This cover closes one side of a worm gearbox and carries an output bearing. Measured outward from the wheel's middle plane, the housing offers an 86 mm bore up to a flat face at 28.5 mm, with four M8 threads on a 98 mm circle at 30, 150, 240 and 300 degrees (90 is up). A 68 × 15 mm bearing sits from 22.5 to 37.5 mm and a 55 × 7 mm shaft seal from 38 to 45 mm. Torque arms need a face at 43.5 mm with a 70 mm spigot up to 46 mm, and four M8 threads on an 85 mm circle at 45 degrees to the vertical. The housing leaves 52 mm beside and below the axis and 49.2 mm above. The bearing brings up to 4 kN radially. There is oil inside and hosed water outside; 5,000 are needed a year.

One piece has to centre the bearing, seal the oil and offer an accurate outer face. Die-cast A380 suits 5,000 a year; both sides are then turned so that spigots and seats run true, and the outside is powder coated.

- The bearing load is light for the seat: 4,000 N / (68 × 15 mm) = 3.9 MPa.
- The 86 mm spigot has 0.04 mm of play and a groove that squeezes a 2 mm O-ring by 20%.
- Between bearing seat and spigot the metal would be 9 mm thick and prone to pores. Four curved pockets, 8 mm deep, thin it. They stop beside the flange threads, which keep full metal behind them.
- The screw seats are sunk to 35.5 mm, so 8 mm M8 heads end flush with the torque arm's face.
- Flats at 50.5 mm to the sides and below, and 49 mm above, clear the housing.

The model, in CadQuery:

```python
"""Output cover."""

import math
import cadquery as cq

STOCK = 0.5  # on the machined faces of die castings
DRAFT, BLEND = 1.5, 0.8
LEAD_IN = 0.7
DRILL_POINT = 140
SPIGOT_PLAY = 0.04
OUT_BEARING_OUTSIDE, OUT_BEARING_WIDTH = 68, 15  # 6008
OUT_SEAL_OUTSIDE = 55
THICK_CORD = 2
GROOVE_DEEP, GROOVE_WIDE = 0.8, 1.4  # of the cord: 20% squeeze, 70% fill
COVER_SEAT, SCREW_SEAT, SIDE_FACE, HUB_END = 28.5, 35.5, 43.5, 46
OPENING_D = 86
OUT_BEARING_AT = 22.5
OUT_SHOULDER = OUT_BEARING_AT + OUT_BEARING_WIDTH
CHAMBER_FLOOR = 23.5
BOSS_D, LUG_D = 81, 14.6
SIDE_SPIGOT_D, SIDE_PCD = 70, 85  # the frame's standard face for output flanges and torque arms
SIDE_THREAD = (8, 6.8, 10, 12)  # d, core (the tap drill), depth, drilled
COVER_R, COVER_FLAT, COVER_TOP, COVER_EDGE = 56.5, 50.5, 49, 31.5
COVER_PCD, COVER_ANGLES, COVER_HOLE, COVER_SPOT = 98, (30, 150, 240, 300), 9, 14
COVER_GROOVE_AT, COVER_POCKET_TO, COVER_RIB_ANGLE = 24, 30.5, 11
COVER_POCKET_R, COVER_POCKET_W, COVER_POCKET_DRAFT = 38.1, 2.8, 2.7


def polar(radius, angle):
    return radius * math.cos(math.radians(angle)), radius * math.sin(math.radians(angle))


def lean(depth, angle=DRAFT):
    return depth * math.tan(math.radians(angle))


DIAGONALS = (45, 135, 225, 315)
SIDE_HOLES = [polar(SIDE_PCD / 2, a) for a in DIAGONALS]
COVER_HOLES = [polar(COVER_PCD / 2, a) for a in COVER_ANGLES]


def sketch(points):
    """A closed outline; a third number rounds that corner."""
    corners = [p[:2] for p in points]
    outline = cq.Sketch().polygon([*corners, corners[0]])
    for x, y, radius in (p for p in points if len(p) == 3):
        outline = outline.vertices(cq.selectors.NearestToPointSelector((x, y, 0))).fillet(radius).reset()
    return outline


def turned(points):
    """An outline of (radius, z), revolved about the z axis."""
    return cq.Workplane("XZ").placeSketch(sketch(points)).revolve(360, (0, 0, 0), (0, 1, 0))


def solid_round(points):
    """The same, filled to the axis."""
    return turned([(0, points[0][1]), *points, (0, points[-1][1])])


def spread(body, places, z):
    """A copy of the body at each of the places, at height z."""
    return cq.Workplane("XY", origin=(0, 0, z)).pushPoints(places).eachpoint(body.val())


def tapping(thread):
    """A tapped hole that goes down from z = 0."""
    d, core, depth, drilled = thread
    point = lean(core / 2, 90 - DRILL_POINT / 2)
    return turned([(0, 0), (d / 2, 0), (d / 2, -depth), (core / 2, -depth), (core / 2, -drilled), (0, -drilled - point)])


def blind_core(r, depth):
    """A tapered pin that cores a hole down from a face at z = 0."""
    return solid_round([(r, STOCK), (r - lean(depth, 2.5), -depth)])


def core_pin(thread):
    """The pin that cores a hole for the tap drill."""
    d, core, depth, drilled = thread
    return blind_core(core / 2 - 0.3, min(drilled - 1, 3 * core - 2))


def ring_groove(radius, start, cord):
    """Outline of an O-ring's groove in a spigot, toward +z."""
    root, end = radius - GROOVE_DEEP * cord, start + GROOVE_WIDE * cord
    return [(radius - SPIGOT_PLAY / 2, start), (root, start), (root, end), (radius - SPIGOT_PLAY / 2, end)]


BORE_CORE = [(OUT_BEARING_OUTSIDE / 2 - 0.3, CHAMBER_FLOOR), (OUT_BEARING_OUTSIDE / 2 - 0.7, OUT_SHOULDER - STOCK, BLEND), (OUT_SEAL_OUTSIDE / 2 - 0.3, OUT_SHOULDER - STOCK), (OUT_SEAL_OUTSIDE / 2 - 0.6, HUB_END + STOCK)]
SIDE_SPIGOT = [(SIDE_SPIGOT_D / 2 - SPIGOT_PLAY / 2, SIDE_FACE), (SIDE_SPIGOT_D / 2 - SPIGOT_PLAY / 2, HUB_END - LEAD_IN), (SIDE_SPIGOT_D / 2 - SPIGOT_PLAY / 2 - LEAD_IN, HUB_END)]
OUT_BORE = [(OUT_BEARING_OUTSIDE / 2, OUT_SHOULDER), (OUT_SEAL_OUTSIDE / 2, OUT_SHOULDER), (OUT_SEAL_OUTSIDE / 2, HUB_END - LEAD_IN), (OUT_SEAL_OUTSIDE / 2 + LEAD_IN, HUB_END)]


def side_boss(foot):
    """The ring, lugs and spigot of an output side as cast, rising from z = foot."""
    top, spigot = SIDE_FACE + STOCK, SIDE_SPIGOT_D / 2 + STOCK
    boss = solid_round([(BOSS_D / 2 + lean(top - foot, 3), foot), (BOSS_D / 2, top), (spigot + 0.1, top, BLEND), (spigot, HUB_END + STOCK)])
    lug = solid_round([(LUG_D / 2 + lean(top - foot, 2), 0), (LUG_D / 2, top - foot)])
    return boss.union(spread(lug, SIDE_HOLES, foot))


def side_cuts():
    """What is machined off an output side: face, spigot and the four flange threads."""
    cuts = turned([(COVER_FLAT, SIDE_FACE), *SIDE_SPIGOT, (0, HUB_END), (0, HUB_END + 1), (COVER_FLAT, HUB_END + 1)])
    return cuts.union(spread(tapping(SIDE_THREAD), SIDE_HOLES, SIDE_FACE))


COVER_SPIGOT = [(OPENING_D / 2 - SPIGOT_PLAY / 2 - LEAD_IN, OUT_BEARING_AT), (OPENING_D / 2 - SPIGOT_PLAY / 2, OUT_BEARING_AT + LEAD_IN), *ring_groove(OPENING_D / 2, COVER_GROOVE_AT, THICK_CORD), (OPENING_D / 2 - SPIGOT_PLAY / 2, COVER_SEAT)]
COVER_BORE = [(OUT_BEARING_OUTSIDE / 2 + LEAD_IN, OUT_BEARING_AT), (OUT_BEARING_OUTSIDE / 2, OUT_BEARING_AT + LEAD_IN), *OUT_BORE]


def cover_pocket(nose):
    """One curved pocket, from z = nose up, that starts at the x axis."""
    ends = math.degrees(COVER_POCKET_W / 2 / COVER_POCKET_R)
    start, end = ends, 90 - COVER_RIB_ANGLE - ends
    middle = (start + end) / 2
    inner, outer = COVER_POCKET_R - COVER_POCKET_W / 2, COVER_POCKET_R + COVER_POCKET_W / 2
    return (
        cq.Workplane("XY", origin=(0, 0, nose))
        .moveTo(*polar(outer, start))
        .threePointArc(polar(outer, middle), polar(outer, end))
        .tangentArcPoint(polar(inner, end), relative=False)
        .threePointArc(polar(inner, middle), polar(inner, start))
        .tangentArcPoint(polar(outer, start), relative=False)
        .close()
        .extrude(COVER_POCKET_TO - nose, taper=COVER_POCKET_DRAFT)
        .faces(">Z")
        .edges()
        .fillet(BLEND)
    )


def cover_casting():
    under, nose = COVER_SEAT - STOCK, OUT_BEARING_AT - STOCK
    casting = solid_round([(COVER_R, under), (COVER_R - 0.2, COVER_EDGE, 1), (BOSS_D / 2 + 1, SCREW_SEAT - 0.5, 4), (BOSS_D / 2 - 0.2, SIDE_FACE - 1)])
    # flats that clear the housing beside, below and above
    flats = (
        cq.Workplane("XY", origin=(0, 0, under))
        .moveTo(0, (COVER_TOP - COVER_FLAT) / 2)
        .rect(2 * COVER_FLAT, COVER_TOP + COVER_FLAT)
        .extrude(HUB_END - under, taper=3)
    )
    casting = casting.intersect(flats)
    casting = casting.union(solid_round([(OPENING_D / 2 + 0.4, nose), (OPENING_D / 2 + 0.6, under)]))
    height = SCREW_SEAT + STOCK - under
    screw_boss = solid_round([(COVER_SPOT / 2 - 0.1, 0), (COVER_SPOT / 2 - 0.4, height)])
    casting = casting.union(spread(screw_boss, COVER_HOLES, under))
    casting = casting.union(side_boss(COVER_SEAT + 1))
    casting = casting.cut(spread(core_pin(SIDE_THREAD), SIDE_HOLES, SIDE_FACE))
    # between bearing seat and spigot, with a rib under each flange thread
    pocket = cover_pocket(nose)
    for angle in DIAGONALS:
        casting = casting.cut(pocket.rotate((0, 0, 0), (0, 0, 1), angle + COVER_RIB_ANGLE / 2))
    casting = casting.cut(solid_round([(OUT_BEARING_OUTSIDE / 2 - 0.25, nose), *BORE_CORE[1:]]))
    screw_core = solid_round([(COVER_HOLE / 2 - 0.3, 0), (COVER_HOLE / 2 - 0.7, height)])
    return casting.cut(spread(screw_core, COVER_HOLES, under))


screws = cq.Workplane("XY", origin=(0, 0, SCREW_SEAT)).pushPoints(COVER_HOLES)
cover = (
    cover_casting()
    .cut(turned([(0, OUT_BEARING_AT), *COVER_SPIGOT, (COVER_R + 1, COVER_SEAT), (COVER_R + 1, 0), (0, 0)]))
    .cut(solid_round(COVER_BORE))
    .cut(side_cuts())
    .cut(screws.circle(COVER_SPOT / 2).extrude(10))
    .cut(screws.circle(COVER_HOLE / 2).extrude(10, both=True))
)

result = cover
```
